Inside a truck's steering handle we need the steel core that carries its plastic shells and switch module.

Datum is the middle of the stem's open end, which is cut at a slant of 27°; distances run along the handle, square to that cut. The stem is a square steel tube of 50 mm with a 3 mm wall. Two steel ribs on edge, 3 mm thick, carry its side walls on; their inner faces are 44 mm apart, and they taper from 42 mm deep to 12 mm at 150 mm, where they end. A front and a back shell, alike, are each held by two M4 screws: at 72 mm and 132 mm, 11 mm off the middle on opposite sides. The module's foot takes two M4 screws at 166 mm, 13 mm either side; its body begins at 180 mm.

Someone may pull with 1,000 N on the grip, 158 mm up. 300 a year.

A plain flat plate reaches every screw. It lies between the ribs and reaches 5 mm into the stem's mouth. It is 43 mm wide: at 44 mm it would have no play in the 44 mm gap, and a tube slightly under size would keep it out. The welds bridge the 0.5 mm left on each side. The stem's walls guide it only sideways, so a jig sets its depth, height and slant for welding. It ends at 176 mm, 4 mm short of the module's body.

Alone it would fail: 158 Nm on a section of 43 × 6 mm is about 610 MPa at the stem. Its task is to tie the ribs together and feed the shells' load into them. Together they see 105 MPa at the first screws.

6 mm of S355 gives each M4 screw eight turns of thread, so no nuts are needed inside the shells. The four shell holes form a symmetrical pattern, and the same shell fits front and back. The plate is laser-cut, then tapped.

The part in FreeCAD (millimetres):

```python
"""Head tongue."""

import FreeCAD as App
import Part
from FreeCAD import Vector

SIDES = (-1, 1)
STEM = 50
STEM_WALL = 3
TONGUE_T = 6
SHELL_SCREWS = [(72, 11), (132, -11)]
TONGUE_IN = 5
TONGUE_GAP = 0.5  # on each side, for a tube slightly under size; the welds bridge it

STEM_IN = STEM / 2 - STEM_WALL
MODULE_SCREWS = [(166, s * 13) for s in SIDES]

end = 176
half_width = STEM_IN - TONGUE_GAP

tongue = Part.makeBox(end + TONGUE_IN, 2 * half_width, TONGUE_T, Vector(-TONGUE_IN, -half_width, -TONGUE_T / 2))
corners = [e for e in tongue.Edges if abs(e.CenterOfMass.x - end) < 1e-4 and abs(e.CenterOfMass.z) < 1e-4]
tongue = tongue.makeFillet(5, corners)

screws = [*MODULE_SCREWS, *((x, s * y) for x, y in SHELL_SCREWS for s in SIDES)]
holes = [Part.makeCylinder(4 / 2, TONGUE_T + 2, Vector(x, y, -TONGUE_T / 2 - 1)) for x, y in screws]
tongue = tongue.cut(holes)

result = tongue
Part.show(result)
```
